- Holds the top of a drone's rear landing leg under a hollow cross beam. One on each side, 600 a year; left and right should be the same piece.
- Datum: centre of the joint on the beam's flat underside; z up and square to that face, which is pitched 5.5°; x the way the leg leans (mm).
- The leg is a 28 mm tube. Its axis passes through (4, 0, -18) and leans 29.7° from z toward +x.
- The beam's floor is 4.5 mm thick. Above it a strip 29 mm wide, centred on the datum and at 58.3° to x, is free for fasteners and can be reached from above.
- The frame's side rail crosses the beam's end 17 mm along that strip from the datum, on the side to which the leg leans. It hangs up to 15 mm below the beam's underside.
- Hard landing: 1.0 kN upward at the foot, 107 mm out from the datum.
- Mud, rain and farm chemicals.

The leg meets the beam at a compound angle. If x follows the lean, though, the whole part is symmetrical about one plane, and one piece serves both sides.

I mill it from 6061-T6 bar in three settings: a 42 mm square block along the leg, then a round plinth square to the beam, 32 mm across and 18 high, then the cross bolt's hole from the side. The plinth passes the side rail with 1 mm to spare, and its height keeps the block below the rail. The 28.1 mm bore is 44 mm deep and leaves 6.9 mm of wall. An M5 cross bolt keeps the tube in.

Two M8 screws come down through the beam's floor, 18 mm apart along x. Their 13 mm heads then reach 9 x sin 58.3° + 6.5 = 14.2 mm from the strip's middle, just inside its 14.5.

The landing load bends the joint with 1.0 kN x 107 mm = 107 N m. Prying over the plinth's edge, that pulls the harder-worked screw with about 4 kN, so the threads are 18 mm deep. The thin beam floor under the heads still needs a drop test.

The part in OpenSCAD (millimetres):

```openscad
// Rear leg socket.

$fn = 96;
eps = 0.01;

CLEAR = 5.5;  // ISO 273 clearance hole for M5
FRAME_Y = -8;
FRAME_Z = 517.5;
BEAM_H = 48;
BEAM_INSET = 5;
PIVOT_Y = 285;
PIVOT_Z = 46.5;
HINGE_PITCH = 5.5;
LEG_D = 28;
LEG_KNEE = [219, 367, 265];
LEG_SEAT = 143;  // on the cross beam
LEG_START = [4, 0, -18];
LEG_BLOCK = 42;
LEG_SCREW_GAP = 18;
LEG_PLINTH = 18;
LEG_PLINTH_D = 32;
LEG_DEPTH = 44;
LEG_SCREW = 8;
LEG_TAP = 18;

// From the seat to the knee, along the axes of the tilted beam
pivot = [0, FRAME_Y + PIVOT_Y, FRAME_Z + PIVOT_Z];
arm = LEG_KNEE - pivot;
reach = [
    arm[0] - LEG_SEAT,
    arm[1] * cos(HINGE_PITCH) - arm[2] * sin(HINGE_PITCH) + BEAM_INSET,
    arm[1] * sin(HINGE_PITCH) + arm[2] * cos(HINGE_PITCH) + BEAM_H / 2
];

// In the socket, Z points into the beam and X along the lean of the leg
knee = [norm([reach[0], reach[1]]), 0, reach[2]];
down = (knee - LEG_START) / norm(knee - LEG_START);

// The bottom of the leg socket's bore, in the socket: Z runs down the leg.
module leg_bore() {
    translate(LEG_START + 16 * down)
        rotate([0, atan2(down[0], down[2]), 0])
            children();
}

module block() {
    r = 5;
    intersection() {
        leg_bore()
            translate([0, 0, -40])
                linear_extrude(LEG_DEPTH + 40)
                    offset(r = r)
                        square(LEG_BLOCK - 2 * r, center = true);
        translate([-100, -100, -LEG_PLINTH - 200])
            cube(200);
    }
}

module plinth() {
    translate([0, 0, -LEG_PLINTH - eps])
        cylinder(d = LEG_PLINTH_D, h = LEG_PLINTH + eps);
}

module leg_hole() {
    d = LEG_D + 0.1;
    lead = 1;
    cylinder(d = d, h = LEG_DEPTH + eps);
    // The chamfer at the mouth
    translate([0, 0, LEG_DEPTH - lead])
        cylinder(r1 = d / 2, r2 = d / 2 + lead + eps, h = lead + eps);
}

module leg_bolt() {
    translate([0, 0, LEG_DEPTH / 2])
        rotate([90, 0, 0])
            cylinder(d = CLEAR, h = LEG_BLOCK + 2 * eps, center = true);
}

module leg_socket_taps() {
    for (k = [1, -1])
        translate([k * LEG_SCREW_GAP / 2, 0, -LEG_TAP])
            cylinder(d = LEG_SCREW, h = LEG_TAP + eps);
}

module leg_socket() {
    difference() {
        union() {
            block();
            plinth();
        }
        leg_bore() {
            leg_hole();
            leg_bolt();
        }
        leg_socket_taps();
    }
}

leg_socket();
```
